Design the forearm's half of an elbow end stop. A dog on the upper arm swings toward it, must first meet a rubber buffer, and after about 15 mm of squeeze must land on solid metal.

Datum: the elbow axis and the reducer's flange face. Angles run from forward, upward. The flange is 326 mm across; a 280 mm body stands out of it. You may use its M10 screws at 127.5°, 142.5°, 157.5° and 172.5° on radius 151.5. A grease plug, 8 mm across, sits at 180° on the body.

The dog has a flat radial face from radius 168 to 214, left as cast: it has 3 mm corners, and 2° of draft makes it fall back toward the tip. It comes from below, and its tip stays 8 mm off the flange face. The arm itself is 46 mm off. The buffer is 80 × 25 mm, 35 high, with one M8 screw 20 mm from its middle.

The drive's peak is 12.25 kNm, and a knock at working speed 7 J. Six a year.

At a radius of 180 mm the peak torque becomes 12.25 / 0.18 = 68 kN. The buffer cannot bear that, so steel beside it must.

I use 25.4 mm S355 plate, plasma cut. The dog overlaps its thickness by 17.4 mm and meets the shoulder over about 21 mm: 68,000 / 365 = 186 MPa, under the 345 MPa yield. The dog's face leans 2°, so it would meet a square shoulder only along the plate's outer edge, with 17.4 × tan 2° = 0.6 mm open at the dog's tip, and the peak would crush that edge. The shoulder therefore has a milled bevel of 2°, which sets it back 0.9 mm at the outer face. That alone is not enough: the draft also shifts the dog's face off the radial line, by 46 × tan 2° = 1.6 mm at the flange, so it would land on a radial bevel at radius 192 first, with 1.6 × 21 / 192 = 0.18 mm open at the inner end. The bevel is therefore turned 0.5° as well, 0.18 mm deeper at radius 192 than at 171. The plasma leaves the shoulder at 173.5°, which gives the mill 0.6 to 1.8 mm to take off. As the dog is a raw casting, the bevel is then filed to it with marking blue until it bears all over. Then the 186 MPa holds. The buffer's seat is set back some 22 mm, which lets the rubber give before steel touches.

All four screws hold the lug. The load passes 47 mm from their centre, and the worst screw takes 34 kN. An M10 of class 12.9 yields at about 50 in its plain shank. The fourth screw needs a toe, which ends 3 mm above the grease plug. The M8 thread for the buffer goes into the plate's edge.

CAD program (build123d, mm):

```python
"""Stop lug."""

import math
from collections import namedtuple
from build123d import *

PLATE = 25.4
LEAD_IN = 0.8
PITCH = {3: 0.5, 4: 0.7, 5: 0.8, 6: 1, 8: 1.25, 10: 1.5, 12: 1.75, 16: 2, 20: 2.5}
CLEAR = {3: 3.4, 4: 4.5, 5: 5.5, 6: 6.6, 8: 9, 10: 11, 12: 13.5, 16: 17.5, 20: 22}
Reducer = namedtuple("Reducer", "flange thick body back hub tail face bore case_bolts hub_bolts kg")
A3 = Reducer(326, 30, 280, 55, 250, -55, 80, 42, (24, 303, 10), (18, 204, 12), (15, 41, 1.4))
LUG_SHOULDER, LUG_TOE = 173.5, 7  # the shoulder's angle on the forearm, before it is milled; the toe beside it ends above the reducer's grease plug
DOG_LANDING, DOG_BACK, DRAFT = 172.75, 46, 2  # the dog's angle as it lands, the height of its root above the flange, and its draft
X, Y, Z = Vector(1, 0, 0), Vector(0, 1, 0), Vector(0, 0, 1)
Holes = namedtuple("Holes", "points axis d depth kind through sink", defaults=("drill", True, 0))
Seat = namedtuple("Seat", "points axis d height cored mouth", defaults=(0, 0))
Slot = namedtuple("Slot", "mouth width length depth")


def across(axis):
    """The two directions square to a main axis."""
    return (Y, Z) if abs(axis.X) > 0.5 else (Z, X) if abs(axis.Y) > 0.5 else (X, Y)


def at(point, axis=Z, x_dir=None):
    return Location(Plane(Vector(point), x_dir or axis.cross(across(axis)[0]).cross(axis), axis))


def circle_of(count, pcd, centre=(0, 0, 0), axis=Z, start=0):
    u, v = across(axis)
    turns = [math.radians(start + 360 * k / count) for k in range(count)]
    return [Vector(centre) + (u * math.cos(t) + v * math.sin(t)) * (pcd / 2) for t in turns]


def polar(radius, degrees, centre=(0, 0)):
    return centre[0] + radius * math.cos(math.radians(degrees)), centre[1] + radius * math.sin(math.radians(degrees))


def clearance(points, axis, size, depth, sunk=False):
    return Holes(points, axis, CLEAR[size], depth, sink=2.24 * size if sunk else 0)


def tapped(points, axis, size, depth, through=False):
    return Holes(points, axis, size, depth, "tap", through)


def drill_depth(holes):
    """How deep the drill's full diameter goes: past the thread or the reamed length in a blind hole."""
    if holes.through or holes.kind == "drill":
        return holes.depth
    return holes.depth + (3 * PITCH[holes.d] if holes.kind == "tap" else 1)


def outline(points, radius=0):
    """A polygon. A third number on a point is that corner's radius."""
    with BuildSketch() as sketch:
        with BuildLine():
            Polyline([p[:2] for p in points], close=True)
        make_face()
        for p in points:
            if r := p[2] if len(p) > 2 else radius:
                fillet(sketch.vertices().sort_by_distance((*p[:2], 0))[0], r)
    return sketch.face()


def prism(face, start, end, plane=Plane.XY, taper=0, mode=Mode.ADD):
    extrude(plane.offset(start) * face, abs(end - start), dir=plane.z_dir * math.copysign(1, end - start), taper=taper, mode=mode)


def slot_section(slot, depth):
    with BuildSketch() as sketch:
        SlotOverall(slot.length, slot.width)
    return slot.mouth.offset(-depth) * sketch.face()


def machine(features):
    """Cuts seats, holes and slots into the part in hand."""
    cutters = []
    for f in features:
        if isinstance(f, Slot):
            extrude(slot_section(f, 0), -f.depth, mode=Mode.SUBTRACT)
            extrude(slot_section(f, LEAD_IN), LEAD_IN, taper=-45, mode=Mode.SUBTRACT)
            continue
        r = f.d / 2
        if isinstance(f, Seat):
            edge = [(r, 0), (r, f.mouth - LEAD_IN), (r + LEAD_IN + f.height - f.mouth, f.height)] if f.mouth else [(r, 0), (r, f.height)]
        else:
            edge = [(f.sink / 2, 0), (r, r - f.sink / 2), (r, -f.depth)] if f.sink else [(r, 0), (r, -f.depth)]
            if drill_depth(f) > f.depth:
                edge += [(core_size(f) / 2, -f.depth), (core_size(f) / 2, -drill_depth(f))]
        section = Face(Wire.make_polygon([(x, 0, z) for x, z in [(0, 0), *edge, (0, edge[-1][1])]]))
        cutter = Solid.revolve(section, 360, Axis.Z)
        cutters += [at(p, f.axis) * cutter for p in f.points]
    if cutters:
        add(cutters, mode=Mode.SUBTRACT)


def core_size(holes):
    """The drill that goes before a tap or a reamer."""
    if holes.kind == "tap":
        return round(holes.d - PITCH[holes.d] + 0.01, 1)
    return round(holes.d - (0 if holes.kind == "drill" else 0.2 if holes.d <= 13 else 0.5), 1)


def bolts(circle, centre, axis=Z):
    count, pcd, _ = circle
    return circle_of(count, pcd, centre, axis, 180 / count * (count != 12))


def pierced(face, windows):
    with BuildSketch() as sketch:
        add(face)
        for centre, d in windows:
            with Locations(tuple(centre)[:2]):
                Circle(d / 2, mode=Mode.SUBTRACT)
    return sketch.face()


LUG_PLACES = range(8, 12)  # the reducer's screws that hold it; their plain shanks cross the joint
LUG_BOLTS = [bolts(A3.case_bolts, (0, 0, PLATE))[k] for k in LUG_PLACES]
BUFFER_AT, BUFFER = Vector(-235, 45, PLATE / 2), (80, 25, 35)
LUG_STEP = BUFFER_AT.X + BUFFER[0] / 2 + 4
LUG = [(*polar(144, 121), 3), (-170, 182, 10), (-232, 190, 12), (-292, 60, 10), (-290, BUFFER_AT.Y, 3), (LUG_STEP, BUFFER_AT.Y, 3),
       (LUG_STEP, LUG_STEP * math.tan(math.radians(LUG_SHOULDER)), 2), (*polar(A3.flange / 2 + 1, LUG_SHOULDER), 2), (-A3.flange / 2, LUG_TOE, 4), (-130, LUG_TOE)]
LUG_BACK = Edge.make_line(*[(x, y, PLATE / 2) for x, y, _ in LUG[2:4]])
STOP_LUG_CUTS = [clearance(LUG_BOLTS, Z, 10, PLATE), tapped([BUFFER_AT - X * 20], -Y, 8, 16),
                 Holes([LUG_BACK @ 0.25, LUG_BACK @ 0.7], (LUG_BACK % 0).cross(Z), 2, 7, through=False, sink=13)]


def stop_lug_flat():
    return pierced(outline(LUG), [((0, 0), A3.body + 3)])


face = stop_lug_flat()
thickness = PLATE
cuts = STOP_LUG_CUTS
# The shoulder is milled to the plane of the dog's face as it lands, and then filed to the casting.
dog_face = Plane(Rot(0, 0, DOG_LANDING) * Pos(0, 0, DOG_BACK) * Rot(DRAFT, 0, 0))
bevel = outline([(165, 0, 2), (200, 0), (200, 5), (165, 5)])

with BuildPart() as part:
    prism(face, 0, thickness)
    machine(cuts)
    prism(bevel, -50, -10, dog_face, mode=Mode.SUBTRACT)

result = part.part
```
